- Carries light from three LEDs on a circuit board to three dark windows in a front panel, without letting one light the next.
- Depths from the panel's face: board at 16.1; LEDs up to 1.2 tall on it; back of the window bar at 3.5.
- LEDs and windows share centres, in a row, 11.8 apart.
- The window bar has an oval pocket 5.2 x 2 behind each window, 1.5 deep and narrowing by 3° a side.
- A finger may push on a window. The board has bare areas midway between the LEDs that can take that push.
- Key flanges lie 2.95 below the row's centre line.
- 50,000 a year; no screws or glue wanted.

The light has to cross some 12 mm, so I use clear polycarbonate from a polished mould: three pipes joined by one bar, 31.2 x 4.4 x 3 mm. Some light can stray along the bar to the next window, so that needs a test. The bar rests against the window bar. In front of it, tips of 5 x 1.8 mm enter the pockets; they are 1.4 mm long and taper 6° a side, more than the pockets do, so they do not wedge. Behind it, pipes of 5 x 2.2 mm run back to 2 mm off the board, 0.8 mm clear of the LEDs.

The pipes must not press on the LEDs. Two round legs, 2.6 mm thick, stand between them and end 0.15 mm from the board, so a push on the middle window goes into the board. They also make the piece captive without a fastener.

The outer windows set the bar's thickness, for they lie 5.9 mm outside the legs. A push there tilts the bar and bends it. With a bar of 1.4 mm and pipes that end 1.5 mm off the board, the tilt uses up 0.2 of the 0.3 mm over the LED, and a few newtons bend the bar through the rest, so the pipe presses on the LED. So the bar is 3 mm thick, and the pipes end 2 mm off the board. At 20 N the outer pipe comes down some 0.6 mm of the 0.8 mm that it has: 0.2 by the tilt, 20 x 5.9² x 27.4 / (3 x 2350 x 9.9) = 0.27 by bending, and 0.15 more at its outer edge, 2.5 mm further out. (The window's centre is 27.4 mm from the bar's far end; the bar has 2350 MPa and 9.9 mm⁴.) A thicker bar can carry more stray light, and a wider gap lets more out beside the pipes, so the test must be made with this bar and this gap. The mould parts at the bar, away from the optical ends.

CAD program (build123d, mm):

```python
"""Light pipe. Three clear pipes on a bar, from the LEDs to the windows; the panel's face is at z = 0, and the board lies toward -z."""

from build123d import *

WALL = 2
SLIP = 0.15  # between the legs and the board
KEY_PITCH = 11.8
KEY_XS = (-KEY_PITCH, 0, KEY_PITCH)
WINDOW_LENGTH = 7.6
WINDOW_HEIGHT = 2.6
STRIP_BAR, STRIP_HEIGHT, PIPE_TIP, PIPE_BAR, LED_ROOM = 1.5, 4.4, (5, 1.8), 3, 2
STRIP_BACK = WALL + STRIP_BAR
SOCKET_Y = 9.6
SOCKET_AXIS = 6.5
BOARD_FRONT = SOCKET_Y + SOCKET_AXIS

bar_back = STRIP_BACK + PIPE_BAR
with BuildPart() as pipe:
    with BuildSketch(Plane.XY.offset(-STRIP_BACK)):
        RectangleRounded(2 * KEY_PITCH + WINDOW_LENGTH, STRIP_HEIGHT, 1)
    extrude(amount=-PIPE_BAR)  # stiff, since the outer windows lie outside the legs
    with BuildSketch(Plane.XY.offset(-STRIP_BACK)):  # tips
        with GridLocations(KEY_PITCH, 0, len(KEY_XS), 1):
            SlotOverall(*PIPE_TIP)
    extrude(amount=STRIP_BAR - 0.1, taper=6)
    with BuildSketch(Plane.XY.offset(-bar_back)):
        with GridLocations(KEY_PITCH, 0, len(KEY_XS), 1):
            SlotOverall(PIPE_TIP[0], PIPE_TIP[1] + 0.4)
    extrude(amount=bar_back - BOARD_FRONT + LED_ROOM, taper=1)
    with BuildSketch(Plane.XY.offset(-bar_back)):  # legs: the board backs pipes and windows against a push
        with GridLocations(KEY_PITCH, 0, 2, 1):
            Circle(WINDOW_HEIGHT / 2)
    extrude(amount=bar_back - BOARD_FRONT + SLIP, taper=1)

result = pipe.part
```
